- Carries the magnet of a small brushless motor on its shaft, and closes the magnetic path inside it.
- Datum: the shaft's collar face, 7.5 mm diameter; plus toward the rear.
- Shaft behind the collar: 5.97 mm diameter.
- Magnet: bonded neodymium ring, 16 outside, 12 inside, 34 long, four poles. Its front end must sit at 0, because position sensors read it there.
- Stator: 16.8 mm bore, ending at 33.5; coil ends lie beyond it.
- Peak torque 56 mN·m; 5,625 rpm, both directions.
- The magnet is brittle and must not be pressed on.
- 40,000 a year.

The magnet's poles need iron behind them, so the core is steel and not plastic or aluminium. Free-cutting bar turns quickly, and a reamed bore keeps the magnet concentric.

At 11.92 mm outside, the core leaves 0.04 mm for glue all round inside the magnet, which is never forced. The 6 mm bore slips over the 5.97 mm shaft and is bonded too. Peak torque shears that joint by only 0.056 / (2π × 0.003² × 0.0355) = 28 kPa, so no key or knurl is needed. Nearly 3 mm of steel remains between shaft and magnet.

The front end stops on the shaft's collar. A rim at the rear, 14 mm across and 1.5 mm long, stops the magnet 34 mm behind it, which puts the magnet's front end at the sensors' datum. The rim is smaller than the magnet, so it stays clear of the coil ends. Chamfers of 0.3 mm ease assembly.

CAD program (FreeCAD, mm):

```python
"""Rotor core. The magnet is bonded against the rim at its rear end."""

import FreeCAD as App
import Part
from FreeCAD import Vector

LEAD = 0.3
ROTOR_SHAFT_D = 6
MAGNET_BORE = 12
MAGNET_L = 34
GLUE_GAP = 0.08
CORE_D, CORE_RIM_D, CORE_RIM_L = MAGNET_BORE - GLUE_GAP, 14, 1.5


def half_section(*corners):
    """A section to revolve about z, from corners (radius, z)."""
    points = [Vector(r, 0, z) for r, z in corners]
    return Part.Face(Part.makePolygon(points + points[:1]))


bore, r, rim, end = ROTOR_SHAFT_D / 2, CORE_D / 2, CORE_RIM_D / 2, MAGNET_L + CORE_RIM_L
core = half_section((bore, LEAD), (bore + LEAD, 0), (r - LEAD, 0), (r, LEAD), (r, MAGNET_L), (rim, MAGNET_L), (rim, end - LEAD),
                    (rim - LEAD, end), (bore + LEAD, end), (bore, end - LEAD)).revolve(Vector(0, 0, 0), Vector(0, 0, 1), 360)

result = core
Part.show(result)
```
